Design the right half (x > 0) of a rounded, glossy white head that turns by hand ±60° on a cat laser toy, in mm from the neck axis at mid-height of the body's shelf, y toward the window, z up. The shelf is 1.2 to 1.6 thick round a 29.4 bore with a 27 x 1.5 O-ring, has stop ribs below it from x = ±17.1 outward, and lies under a 31.4 opening; a laser module sweeps a 22 mm circle up through the neck. Inside, a mirror carrier with its side at x = 21.8 swings on a 3.5 trunnion at z = 50.5, pushed by a 5.5 mm spring (5.4 N, 4.4 long), and its 3.2 thumb pin swings 11° at radius 29.5, midway 17° past plumb toward +y; the left half brings flat pegs, 3.1 x 1, at (y, z) = (-19.5, 65.5) and (19.5, 19), and two 1.2 mm dark panels are bonded flush, 60,000 heads a year.

This half is moulded in ABS with a 2.2 mm wall, glossy from the tool. The whole head is an egg 86 long, 78 wide and 57.5 high on a 31 mm neck, which leaves 0.2 mm all round in the body's opening.

Below the neck, two flanges 33 mm across trap the shelf, so the head can't be pulled out. The groove between them is 27 mm at its root, which squeezes the O-ring by 20%. Its half of a stop sector, 19.5 mm in radius, meets a rib of the body at 60° one way. The 24 mm bore clears the laser.

The trunnion's socket starts 4.4 mm beyond the carrier, so its end also seats the spring. The thumb slot widens from 3.9 to 4 mm through the wall, and its ends stop the mirror.

Each panel lies in a rebate 1.26 mm deep on a narrow ledge, which gives the adhesive its area. Tubes of 3.4 mm bore take the left half's pegs with room for solvent.

CAD program (CadQuery, mm):

```python
"""Right head half, in the whole toy's coordinates: the brief's datum lies at (0, NECK_Y, SHELF_Z) = (0, -19.5, 156.5)."""

import math
import cadquery as cq

WALL = 2
FINE_DRAFT = 0.6  # on the neck's stop and the thumb slot
SHELL_RIB, RIB_DRAFT = 0.95, 0.5  # ribs and tubes behind a glossy face start so thin that their roots come to 0.6 of the wall, the longest to about 0.7
SEAM_LINE, SEAM_LINE_DEPTH = 0.3, 0.4  # the fine groove along the seam of body and head
SHOULDER_Z = 168.5
NECK_Y = -19.5
NECK_D = 31
HEAD_Y, HEAD_Z, HEAD_TILT = -19, 197.5, -11
HEAD_WIDTH, HEAD_LENGTH, HEAD_HEIGHT = 78, 86, 57.5
HEAD_TAPER, HEAD_FULL_ACROSS, HEAD_FULL_ALONG = 0.1, 2.2, 2.35
HEAD_WALL, PANEL_WALL, PANEL_GAP, LEDGE = 2.2, 1.2, 0.06, 2.4
VISOR_EDGE = [(0, -56, 219), (15.5, -54, 218), (29, -47.5, 214), (38, -35, 205.5), (39, -23, 194), (36, -18.5, 185), (30, -23, 178), (25.5, -33, 176.5), (17, -44, 176.5), (0, -49, 176.5)]
VISOR_APEX = (0, -33, 191)  # the visor's edge points at it, square to the wall
WINDOW_Y, WINDOW_Z, WINDOW_LEAN = -9.5, 200, 31
NECK_FLARE = 2.5
LEAD_IN = 0.3
PEG_BORE = 3.4
PEG_T = 1
TUBE_D = PEG_BORE + 2 * SHELL_RIB
HEAD_PEGS = [(-39, 222), (0, 175.5)]
SHELF_Z = 156.5
NECK_RING_D = 27
BEAM_BORE = 24
FLANGE_D = 33
FLANGE = 2
GROOVE = 1.8
NECK_TURN, STOP_R, NECK_STOP_T = 60, 19.5, 1.4
GROOVE_TOP_Z = SHELF_Z + 0.75
PIVOT_Z = 207
MIRROR_SWING = 5.5
MIRROR_WIDTH = 40
CARRIER_T = 1.6
TRUNNION_D = 3.5
CARRIER_HALF = MIRROR_WIDTH / 2 + 0.2 + CARRIER_T
THUMB_R, THUMB_ANGLE, THUMB_D, THUMB_END_X, THUMB_PLAY = 29.5, 17, 3.2, 32, 0.3  # the angle from plumb, with the mirror midway
RUN_PLAY = 0.2
CELL_SPRING_FITTED = 4.4


def slope(degrees):
    return math.tan(math.radians(degrees))


HEAD_PLACE = cq.Location((0, HEAD_Y, HEAD_Z), (HEAD_TILT, 0, 0))
WINDOW_PLACE = cq.Location((0, WINDOW_Y, WINDOW_Z), (WINDOW_LEAN, 0, 0))


def egg_point(along, around, depth):
    def on(a, b):
        end = (abs(math.cos(a)) ** HEAD_FULL_ALONG + abs(math.sin(a)) ** HEAD_FULL_ALONG) ** (-1 / HEAD_FULL_ALONG)
        side = (abs(math.cos(b)) ** HEAD_FULL_ACROSS + abs(math.sin(b)) ** HEAD_FULL_ACROSS) ** (-1 / HEAD_FULL_ACROSS)
        y = -end * math.cos(a)
        r = end * math.sin(a) * side * (1 - HEAD_TAPER * y)
        return cq.Vector(-r * math.cos(b) * HEAD_WIDTH, y * HEAD_LENGTH, r * math.sin(b) * HEAD_HEIGHT) * 0.5
    if along in (0, math.pi):
        return cq.Vector(0, (depth - HEAD_LENGTH / 2) * math.cos(along), 0)
    p, step = on(along, around), 1e-4
    return p - (on(along, around + step) - p).cross(on(along + step, around) - p).normalized() * depth


def closed_spline(points, parameters=None):
    return cq.Wire.assembleEdges([cq.Edge.makeSpline(points, periodic=True, parameters=parameters)])


def egg(depth=0):
    """The head's surface, so far below the outside; its tips, which the panels' openings take away, are tiny flats."""
    rings = [[egg_point(math.pi * i / 24, math.pi * k / 12, depth) for k in range(24)] for i in range(1, 24)]
    front, back = [
        [egg_point(along, 0, depth) + cq.Vector(p.x, 0, p.z) * 0.01 for p in ring]
        for along, ring in ((0, rings[0]), (math.pi, rings[-1]))
    ]
    wires = [closed_spline(ring, list(range(25))) for ring in [front, *rings, back]]
    return cq.Workplane(obj=cq.Solid.makeLoft(wires).moved(HEAD_PLACE))


def visor_cone(inset=0):
    """All that lies within the visor's edge, seen from inside the head."""
    apex = cq.Vector(*VISOR_APEX)
    edge = [cq.Vector(*p) for p in VISOR_EDGE] + [cq.Vector(-x, y, z) for x, y, z in VISOR_EDGE[-2:0:-1]]
    edge = edge[-4:] + edge[:-4]
    rays = [p - apex for p in edge]
    tip = [apex + cq.Vector(ray.x, 0, ray.z) * 2e-4 for ray in rays]  # a tiny flat, in the hollow of the head
    ring = [apex + ray * 6 for ray in rays]
    far = [cq.Vector(p.x, -500, p.z) for p in ring]
    solid = cq.Solid.makeLoft([closed_spline(points) for points in (tip, ring, far)], True)
    return cq.Workplane(obj=solid).translate((0, -inset, 0))


def window_cone(inset=0):
    """All that lies on the window's side of its edge: a plane, but for the draft."""
    cone = (
        cq.Workplane("YZ")
        .polyline([(inset + 1, 0), (inset - 4, 150), (200, 150), (200, 0)])
        .close()
        .revolve(360, (0, 0, 0), (1, 0, 0))
    )
    return cq.Workplane(obj=cone.val().moved(WINDOW_PLACE * cq.Location((0, 0, 0), (0, -90, 0))))


def post(at, d, length, draft=0):
    """A round post or hole along X, of diameter d at its start; it narrows by the draft, or widens if that is negative."""
    at, way = cq.Vector(*at), cq.Vector(1, 0, 0)
    if draft:
        return cq.Workplane(obj=cq.Solid.makeCone(d / 2, d / 2 - length * slope(draft), length, at, way))
    return cq.Workplane(obj=cq.Solid.makeCylinder(d / 2, length, at, way))


def hole(body, at, d, depth, seat, lead=LEAD_IN, draft=FINE_DRAFT):
    """A cored hole with a lead-in; it has draft only beyond the depth that seats."""
    x, y, z = at
    return (
        body.cut(post(at, d, seat))
        .cut(post((x + seat, y, z), d, depth - seat, draft))
        .cut(post(at, d + 2 * lead, lead, 45))
    )


def wall_rib(x, y, z, width, height, reach=45, draft=RIB_DRAFT):
    """A rib along X from x into the wall, width by height at its free end."""
    grow = 2 * reach * slope(draft)
    return (
        cq.Workplane("YZ", origin=(x, y, z))
        .rect(width, height)
        .workplane(offset=reach)
        .rect(width + grow, height + grow)
        .loft(ruled=True)
    )


def turned(profile):
    """Turned about the neck's axis, with the seam at -X."""
    return (
        cq.Workplane("XZ")
        .polyline(profile)
        .close()
        .revolve(360, (0, 0, 0), (0, 1, 0))
        .rotate((0, 0, 0), (0, 0, 1), 180)
        .translate((0, NECK_Y, 0))
    )


def right_half(body):
    """The half at +x."""
    return body.intersect(cq.Workplane("XY", origin=(0, HEAD_Y, HEAD_Z)).box(100, 200, 200, centered=(False, True, True)))


def seam_post():
    """Along X, a tube, cored down to the wall, with a rib that ties it to the wall at +Y."""
    fitting = wall_rib(0, 6, 0, 12, PEG_T, reach=36).union(post((0, 0, 0), TUBE_D, 36, -RIB_DRAFT))
    return hole(fitting, (0, 0, 0), PEG_BORE, 37, LEAD_IN, lead=0.2, draft=RIB_DRAFT)


HEAD_PEG_PLACES = [cq.Location((0, y, z), (math.copysign(90, z - HEAD_Z), 0, 0)) for y, z in HEAD_PEGS]


def neck_stop():
    """A sector on the lower flange; its edges meet the ribs under the shelf."""
    middle, half = GROOVE_TOP_Z - GROOVE - FLANGE / 2, FLANGE / 2 - 0.18
    stop = cq.Workplane("XY", origin=(0, 0, middle)).circle(STOP_R).extrude(half, both=True)
    for side in (-1, 1):
        stop = stop.cut(
            cq.Workplane("XY")
            .box(60, 30, 4 * FLANGE, centered=(True, False, True))
            .translate((0, -NECK_STOP_T / 2 - 0.02, middle))
            .rotate((0, 0, 0), (0, 0, 1), -side * NECK_TURN)
        )
    drafted = (
        cq.Workplane("XZ", origin=(0, 0, middle))
        .polyline([(0, half), (-half / slope(FINE_DRAFT), 0), (0, -half), (half / slope(FINE_DRAFT), 0)])
        .close()
        .extrude(STOP_R + 1, both=True)
    )
    return stop.intersect(drafted).translate((0, NECK_Y, 0))


def head_blank():
    """Egg and neck, with the rebates and the openings for both panels; the half at +x is used."""
    top, low, neck, flange, root = GROOVE_TOP_Z, GROOVE_TOP_Z - GROOVE, NECK_D / 2, FLANGE_D / 2, NECK_RING_D / 2
    lean = (flange - root) * slope(3)  # draft on the flanges
    spigot = turned([(0, low - FLANGE), (BEAM_BORE / 2 - 1, low - FLANGE), (flange, low - FLANGE + 2 * lean), (flange, low - lean), (root, low), (root, top - 0.4 * lean),
                     (flange, top + 0.6 * lean), (flange, top + FLANGE - 0.3), (neck, top + FLANGE), (neck, HEAD_Z - 15), (0, HEAD_Z - 15)])
    head = (
        egg()
        .union(spigot)
        .edges()
        .filter(lambda e: SHOULDER_Z - 2 < e.BoundingBox().zmin and e.BoundingBox().zmax < SHOULDER_Z + 8)
        .fillet(NECK_FLARE)
        .union(neck_stop())
    )
    behind_panels = egg(PANEL_WALL + PANEL_GAP)
    for cone in (visor_cone, window_cone):
        head = head.cut(cone().cut(behind_panels)).cut(cone(LEDGE))
    return head


def head_room():
    """The room in the head and the way for the beam, less all that stands in the half at +x."""
    socket = (CARRIER_HALF + CELL_SPRING_FITTED, NECK_Y, PIVOT_Z)
    fittings = post(socket, TRUNNION_D + RUN_PLAY + 2 * SHELL_RIB + LEAD_IN, 20, -RIB_DRAFT)
    fittings = hole(fittings, socket, TRUNNION_D + RUN_PLAY, 21, 1, lead=0.15, draft=RIB_DRAFT)
    for place in HEAD_PEG_PLACES:
        fittings = fittings.union(cq.Workplane(obj=seam_post().val().moved(place)))
    step = GROOVE_TOP_Z + FLANGE
    bore = turned([(0, step - 10), (BEAM_BORE / 2, step - 10), (BEAM_BORE / 2, step - 1), (NECK_D / 2 - WALL, step + 1), (NECK_D / 2 - WALL, HEAD_Z - 15), (0, HEAD_Z - 15)])
    return right_half(egg(HEAD_WALL).union(bore)).cut(fittings)


def head_seam_line():
    """This half's share of the groove that shows along the seam."""
    foot = GROOVE_TOP_Z + FLANGE + 1
    outside = cq.Workplane("XY", origin=(0, HEAD_Y, foot)).box(SEAM_LINE / 2, HEAD_LENGTH + 10, HEAD_HEIGHT + 20, centered=(False, True, False))
    neck = cq.Workplane("XY", origin=(0, NECK_Y, foot)).box(SEAM_LINE / 2, NECK_D - 2 * SEAM_LINE_DEPTH, HEAD_HEIGHT, centered=(False, True, False))
    return outside.cut(neck).cut(egg(SEAM_LINE_DEPTH))


def thumb_slot():
    """The arc in which the thumb pin runs, through the right cheek."""
    swing = math.radians(MIRROR_SWING) - (THUMB_PLAY + 0.03) / THUMB_R
    middle = math.radians(THUMB_ANGLE - 90)
    start, end = middle - swing, middle + swing

    def at(r, angle, ahead=0):
        return (r * math.cos(angle) - ahead * math.sin(angle), r * math.sin(angle) + ahead * math.cos(angle))

    def outline(x, half):
        return (
            cq.Workplane("YZ", origin=(x, NECK_Y, PIVOT_Z))
            .moveTo(*at(THUMB_R + half, start))
            .threePointArc(at(THUMB_R + half, middle), at(THUMB_R + half, end))
            .threePointArc(at(THUMB_R, end, half), at(THUMB_R - half, end))
            .threePointArc(at(THUMB_R - half, middle), at(THUMB_R - half, start))
            .threePointArc(at(THUMB_R, start, -half), at(THUMB_R + half, start))
            .close()
            .val()
        )

    half, length = THUMB_D / 2 + THUMB_PLAY, THUMB_END_X + 3 - CARRIER_HALF
    ends = [outline(CARRIER_HALF, half), outline(CARRIER_HALF + length, half + length * slope(FINE_DRAFT))]
    return cq.Workplane(obj=cq.Solid.makeLoft(ends, True))


def head_shell():
    return right_half(head_blank()).cut(head_room()).cut(head_seam_line())


result = head_shell().cut(thumb_slot())
```
